Film 500 mm wide runs over two free-turning idlers on its way round a brake roller, and this is the shell of such an idler. It turns on two 6202 bearings (35 mm outside, 11 mm wide), one flush in each end, on a fixed shaft between two plates 528 mm apart, with 10 mm kept free at each end. The brake roller is 80 mm across with its axis 76 mm away from one idler and 78 mm from the other, the idlers' axes are 53 mm apart, and film must pass between them; at 200 N of tension the film can load the shell with up to 400 N, and with two in each machine 800 are needed a year.

The film itself has to spin the idler, so it should be light: 6061-T6 tube, 40 mm outside with a 4 mm wall. That diameter leaves at least 16 mm to the brake roller and 13 mm to the other idler for threading the film. The length is 508 mm, 8 mm more than the film's width.

Each end is bored 11 mm deep to 34.98 mm, so the bearing is pressed in and lies flush. The tube's own 32 mm bore leaves a 1.5 mm shoulder behind it, and 2.5 mm of wall remain round the ring.

The worst load gives 400 x 0.508 / 8 = 25 N m, or 7 MPa. The outside stays bare aluminium, since the shell turns with the film and is hardly rubbed by it.

The model, in CadQuery:

```python
"""Idler tube."""

import cadquery as cq

LEAD_IN = 0.5
SEAT_GRIP = 0.02
ROLLER_BEARING = (15, 21.4, 35, 11)
BASE_LOW = 60
BASE_T = 6
SHELF_LOW = 594
BASE_TOP = BASE_LOW + BASE_T
IDLER_D, IDLER_WALL, IDLER_GAP = 40, 4, 10


def make_idler_tube():
    (_, _, outside, width), length = ROLLER_BEARING, SHELF_LOW - BASE_TOP - 2 * IDLER_GAP
    return (
        cq.Workplane("XY")
        .circle(IDLER_D / 2)
        .circle(IDLER_D / 2 - IDLER_WALL)
        .extrude(length)
        .faces("<Z")
        .workplane()
        .hole(outside - SEAT_GRIP, width)
        .faces(">Z")
        .workplane()
        .hole(outside - SEAT_GRIP, width)
        .faces("<Z or >Z")
        .edges()
        .chamfer(LEAD_IN)
    )


result = make_idler_tube()
```
